- Left half of the skin round a robot's arm turret, which keeps off rain and hands alike. Number a year: 2.
- Datum: the turret's axis; angles from the robot's left toward its rear; z up from the ground, mm.
- It wraps a base plate of radius 207, z 399 to 411. In front the plate's edge runs straight, tangent to that circle and facing −67°.
- M4 threads in that edge, at z 405: at −38°, 0°, 38° and 73°, and on the straight, 30 before it meets the circle.
- An arm swings through a slot 94 wide across the middle, front to rear, open above z 411. The right wall begins at the slot's far edge.
- A lid closes the top at z 570.
- The fixed deck below is at z 380. Four of its screws lie 234 from the axis, with heads up to z 383.3. A box inside reaches out to radius 203.

The skin carries nothing but knocks, so 1 mm stainless sheet is enough, and it needs no paint where hands and gravel would scratch it. It is cut flat and rolled to 207 mm inside, so it lies on the base plate's edge and clears the box by 4 mm. The front stays flat, as the plate's edge does.

The wall runs from z 385, 5 mm above the deck it turns over, up to the lid at z 570. Its flat front passes over the deck's screw heads with 1.7 mm to spare, so the lower edge can't come down much further. At the slot it drops to a strip 26 mm high that goes on to the right wall, in front and behind. These low ends close the slot's foot up to z 411 and leave the arm its way above.

Five 4.5 mm holes take the foot screws, so the shell lifts off upward.

CAD program (CadQuery, mm):

```python
"""Left wall. Its two low ends close the foot of the slot."""

import math
import cadquery as cq

CLEAR = {3: 3.4, 4: 4.5, 5: 5.5, 6: 6.6, 8: 9.0, 10: 11.0}  # ISO 273 medium
EDGE_BREAK = 0.2  # on the cut edges of sheets that a hand meets
RING = (80, 165, 22)
RING_Z = 377
BASE_Z = RING_Z + RING[2]
BASE_T = 12
BASE_TOP = BASE_Z + BASE_T
TURRET_R = 208
SHELL_T = 1
SHELL_Z = (385, 570)
SLOT_X = 47
SHELL_CORNERS = [(-130, -237), (-SLOT_X, -237)]  # centres of the squared right front corner and of the bend at the slot
SHELL_CORNER_R, FOOT_SCREW_Z = 8, 405


def sin(angle):
    return math.sin(math.radians(angle))


def cos(angle):
    return math.cos(math.radians(angle))


def heading(a, b):
    return math.degrees(math.atan2(b[1] - a[1], b[0] - a[0]))


def polar(r, angle, centre=(0, 0)):
    return centre[0] + r * cos(angle), centre[1] + r * sin(angle)


# where the flat at the slot faces
SLOT_WAY = heading(SHELL_CORNERS[1], (0, 0)) - math.degrees(
    math.acos((SHELL_CORNER_R - TURRET_R) / math.hypot(*SHELL_CORNERS[1]))
)
SLOT_ANGLE = math.degrees(math.asin(SLOT_X / TURRET_R))


def strip(length, end, height):
    """A bent sheet: a flat of this length, then round the drum to the end angle."""
    inner = TURRET_R - SHELL_T
    middle = (SLOT_WAY + end) / 2
    return (
        cq.Workplane("XY", origin=(0, 0, SHELL_Z[0]))
        .moveTo(*polar(-length, SLOT_WAY + 90, polar(TURRET_R, SLOT_WAY)))
        .lineTo(*polar(TURRET_R, SLOT_WAY))
        .threePointArc(polar(TURRET_R, middle), polar(TURRET_R, end))
        .lineTo(*polar(inner, end))
        .threePointArc(polar(inner, middle), polar(inner, SLOT_WAY))
        .lineTo(*polar(-length, SLOT_WAY + 90, polar(inner, SLOT_WAY)))
        .close()
        .extrude(height)
    )


def on_shell(angle, along=0):
    """A foot screw's place, at an angle round the drum or along the flat that begins there."""
    point = polar(along, angle + 90, polar(TURRET_R, angle))
    return cq.Plane(origin=(*point, FOOT_SCREW_Z), xDir=(0, 0, 1), normal=(cos(angle), sin(angle), 0))


LEFT_FOOT = [on_shell(SLOT_WAY, -30), on_shell(-38), on_shell(0), on_shell(38), on_shell(73)]

start = polar(SHELL_CORNER_R, SLOT_WAY, SHELL_CORNERS[1])
tangent = polar(TURRET_R, SLOT_WAY)
flat, high = math.dist(start, tangent), (tangent[0] - SLOT_X) / cos(SLOT_WAY + 90)
height = SHELL_Z[1] - SHELL_Z[0]

wall = strip(flat, 90 + SLOT_ANGLE - 0.3, BASE_TOP - SHELL_Z[0]).union(
    strip(high, 90 - SLOT_ANGLE, height)
)

# the long square edges; only the smooth seams between flat and drum run the full height
wall = (
    wall.edges()
    .filter(lambda e: e.Length() > 4 and abs(e.Length() - height) > 0.01)
    .chamfer(EDGE_BREAK)
)

for at in LEFT_FOOT:
    wall = wall.cut(cq.Workplane(at).workplane(offset=1).circle(CLEAR[4] / 2).extrude(-4))

result = wall
```
